Hub on which a powered arm of an assist suit lifts sideways.

- It turns on an 18 mm steel pin that stands forward from a block. The block's front face and the pin's axis are the datum.
- Bushes: 18 bore, 20 outside, 11 mm in the seat, with a 26 mm flange 1 mm thick. One goes in each end.
- The arm hangs on an 8 mm plate with a 25 mm bore and four 5.5 mm holes on a 19 mm radius, at 45° to upright when the arm hangs straight down. The plate's rear face lies 24.1 mm ahead of the datum.
- An 8 mm stop pin stands 8 mm out of the block, 18 mm below the axis. It must limit the arm to between 11° and 81° from hanging.
- Load: 250 N, about 316 mm ahead of the hub's middle, so 79 N m tilts it on the pin.
- Left and right arms are mirror images; 20 hubs a year in all.

Nearly everything here is round about one axis, so the hub is turned from 6061 as a spool; slots and threads follow.

The tilting load sets its length. At 46 mm the bushes' middles are 35 mm apart, and 79 N m puts 2.3 kN on each. Ending at the arm plate's front face would leave 20 mm and 4 kN. So the 25 mm spigot that centres the plate runs on past it, 23 mm in all.

The rear flange is 52 mm across and 5 mm thick, with an 8.4 mm arc slot for the stop pin. It has two slots, one for each hand, so one part serves both arms. The front flange is 8 mm thick for four M5 threads, with 9 mm lightening holes between them. A 26 mm barrel joins the flanges and leaves the stop pin's tip 1 mm of room.

The model, in build123d:

```python
"""Abduction hub."""

import math
from functools import cache
from build123d import *

LEFT, RIGHT = 1, -1
SIDES = {LEFT: "left", RIGHT: "right"}
RANGE = dict(swing=(-30, 45), abduction=(11, 81), shoulder=(-20, 110), twist=(-35, 35), elbow=(0, 120), hip=(-15, 110), spread=(0, 30), tilt=(-25, 25))
RUN = 0.04
LEAD_IN = 0.5
PIN_BUSH = (20, 12, 26)
SLOT_PLAY = 0.4
STOP_PIN = 8
HUB_D, HUB_BARREL, HUB_STEPS, HUB_SPIGOT, HUB_SCREW_R, ABDUCTION_STOP_R = 52, 26, (5, 10, 8), (25, 23), 19, 18
HUB_TURN, HUB_HOLE = 135, 9  # the line between its two slots, in degrees from the wearer's left over the top, as the left hub sits on a hanging arm; lightening holes between the screws


def polar(radius, degrees):
    return radius * math.cos(math.radians(degrees)), radius * math.sin(math.radians(degrees))


def square(radius, turn=0):
    """Four screws on a pitch circle."""
    return [polar(radius, turn + 45 + 90 * k) for k in range(4)]


def stop_slot(radius, start, end, pin):
    """The arc slot in which a stop pin runs from one angle to the other."""
    slack = math.degrees(SLOT_PLAY / 2 / radius)
    with BuildSketch() as slot:
        SlotArc(Edge.make_circle(radius, start_angle=start + slack, end_angle=end - slack), pin + SLOT_PLAY)
    return slot.sketch


def steps(start, *lengths, bore=0, lead=LEAD_IN, mouth=0):
    """Half section of a turned piece from (diameter, length) steps along z, with both ends chamfered, and the bore's mouths if asked."""
    rim, z = [], start
    for d, length in lengths:
        rim += [(d / 2, z), (d / 2, z + length)]
        z += length
    (first, _), (last, _) = rim[0], rim[-1]
    rim = [(first - lead, start), (first, start + lead), *rim[1:-1], (last, z - lead), (last - lead, z)]
    inside = [(bore / 2 + mouth, z), (bore / 2, z - mouth), (bore / 2, start + mouth), (bore / 2 + mouth, start)]
    with BuildSketch(Plane.XZ) as half:
        Polygon(*dict.fromkeys(rim + inside), align=None)
    return half.sketch


OVER = (Align.CENTER, Align.CENTER, Align.MIN)


def hub_slots():
    with BuildSketch() as slots:
        for s in SIDES:
            add(stop_slot(ABDUCTION_STOP_R, *sorted(s * (270 - HUB_TURN - a) for a in RANGE["abduction"]), STOP_PIN))
    return slots.sketch


@cache
def make_abduction_hub():
    """A spool: stop slots for the left and the right arm in its rear flange, the arm's plate on its spigot, which runs on to set the bushes wide apart.

    z = 0 is its rear face, 1.1 mm ahead of the block's front face, and z points ahead. With the arm hanging, x points inward and up at 45 degrees.
    """
    rear, barrel, front = HUB_STEPS
    with BuildPart() as hub:
        revolve(steps(0, (HUB_D, rear), (HUB_BARREL, barrel), (HUB_D, front), (HUB_SPIGOT[0] - RUN, HUB_SPIGOT[1]), bore=PIN_BUSH[0], mouth=LEAD_IN), Axis.Z)
        extrude(hub_slots(), amount=rear, mode=Mode.SUBTRACT)
        with Locations(*[(*spot, rear + barrel) for spot in square(HUB_SCREW_R, -HUB_TURN)]):
            Cylinder(5 / 2, front, align=OVER, mode=Mode.SUBTRACT)  # M5
        with Locations(*[(*spot, rear + barrel) for spot in square(HUB_SCREW_R, 45 - HUB_TURN)]):
            Cylinder(HUB_HOLE / 2, front, align=OVER, mode=Mode.SUBTRACT)
    return hub.part


result = make_abduction_hub()
```
